The rotor drive of a mower needs a brake torque of about 7.7 N m on a pulley of 66 mm outer radius and 44 mm width. This part carries the lining and supplies its pressure. It is screwed to a flat seat, 30 mm long and 44 mm wide, by two M6 screws 3 mm behind the seat's middle and 22 mm apart. The lining, 32 × 44 × 8 mm with a friction of about 0.4, is bonded on with its centre 124 mm ahead of the seat's middle. After the lining touches, the seat turns 5° further and pushes it back by 11 mm. 300 a year; dust and damp.

The torque asks for 7.7 / (0.4 × 0.066) = 292 N on the lining. If the leaf itself is the spring, the force follows from its bending, and lining wear changes it only gradually.

The free length is 124 − 15 = 109 mm. At 44 mm wide and 2.5 mm thick, the stiffness is 3 × 206,000 × 57.3 / 109³ = 27 N/mm, so 11 mm gives about 300 N. A 2 mm leaf would give only half of that.

At the seat's edge the stress is 6 × 300 × 109 / (44 × 2.5²) = 713 MPa. Mild steel would stay bent, so the leaf is laser-cut from hardened spring strip.

It is a plain rectangle 155 mm long that ends flush with the lining. The two 6.6 mm holes lie behind the bending edge, where they don't weaken it. Tumbling takes off the sharp cut edges, and a black phosphate coat protects the surface.

The part in CadQuery (millimetres):

```python
"""Brake leaf."""

import math
import cadquery as cq

SIDES = (1, -1)  # left, right
HEAVY = 10
CLEAR = {3: 3.4, 4: 4.5, 6: 6.6, 8: 9, 10: 11, 12: 13.5, 16: 17}  # clearance holes
ROTOR_AT = (-375, 346)
HEAD_TILT = 30
PIVOT = (281, 104)
BELT_BACK = 3.5
PULLEY_D = 125
CLUTCH_AT = (55, 210)
CLUTCH_HUB_D = 28
LEAF_W, LEAF_T, LEAF_SEAT, BRAKE_PAD, BRAKE_PAD_T = 44, 2.5, 30, 32, 8  # bent 11 back, the leaf presses with 290 N: 7.7 N m stop the rotor in 4 s


HEAD = cq.Location((0, *ROTOR_AT), (-HEAD_TILT, 0, 0))


def on_head(u, w):
    """y and z of a point of the raised head."""
    return (HEAD * cq.Location((0, u, w))).toTuple()[0][1:]


PIVOT_AT = on_head(*PIVOT)
BELT_R = PULLEY_D / 2 + BELT_BACK
PAD_HEIGHT = CLUTCH_HUB_D / 2 + HEAVY + LEAF_T + BRAKE_PAD_T
BRAKE_REACH = math.sqrt(math.dist(CLUTCH_AT, PIVOT_AT) ** 2 - (PAD_HEIGHT + BELT_R) ** 2)
LEAF_SCREWS = [(-3, s * LEAF_W / 4) for s in SIDES]

end = BRAKE_REACH + BRAKE_PAD / 2

result = (
    cq.Workplane("XY", origin=(-LEAF_SEAT / 2, 0, 0))
    .box(end + LEAF_SEAT / 2, LEAF_W, LEAF_T, centered=(False, True, False))
    .edges("|Z")
    .fillet(2)
    .faces(">Z")
    .workplane(origin=(0, 0, 0))
    .pushPoints(LEAF_SCREWS)
    .hole(CLEAR[6])
)
```
